A toy forklift comes with a small pallet, 98 x 118 mm. You are designing the layer between its top boards and its feet, the one that the fork lifts.

Datum: the pallet's centre, y along its length. Glued on top is a slatted board of the same outline, with five slats 9.2 mm wide along y and 13 mm gaps, joined by 14 mm strips across the ends. Glued beneath are nine blocks 9.2 mm wide, in rows at x = 0 and ±44.4. The end blocks are 14 mm long and flush with the ends, the middle ones 9.2 mm long at y = 0.

Two tines, 11 mm wide and centred at x = ±31.5, come in along y between the rows and pass under the full length. The load is 0.15 kg, set down anywhere on top. Used indoors, 50,000 a year.

The tines lift this layer, so it needs members across their path, and the blocks need something to be glued to. A one-piece grid gives both: plain 3 mm plywood, laser cut, with no joints of its own.

Three bars run lengthwise over the rows of blocks, 9.2 mm wide like the blocks, so the edges line up in gluing. Across them lie a 14 mm bar at each end and a 9.2 mm bar in the middle, again matching the blocks. The tines pass under four openings of 35.2 x 40.4 mm and bear on the three cross bars only.

Strength is no issue. If the narrower middle bar carried the whole 1.5 N midway between tines 63 mm apart, it would see 1.5 x 63/4 = 24 N mm, and 24/(9.2 x 3²/6) = 1.7 MPa. The openings save weight, which counts because the pallet hangs far out in front of the robot.

The part in build123d (millimetres):

```python
"""Pallet frame."""

from build123d import *

PLY = 3
PALLET_W = 98
PALLET_L = 118
PALLET_SLOT = 13
PALLET_END = 14
PALLET_BAR = (PALLET_W - 4 * PALLET_SLOT) / 5

wide, long = (PALLET_W - 3 * PALLET_BAR) / 2, (PALLET_L - PALLET_BAR) / 2 - PALLET_END
with BuildPart() as frame:
    with BuildSketch():
        Rectangle(PALLET_W, PALLET_L)
        with GridLocations(wide + PALLET_BAR, long + PALLET_BAR, 2, 2):
            Rectangle(wide, long, mode=Mode.SUBTRACT)
    extrude(amount=PLY)

result = frame.part
```
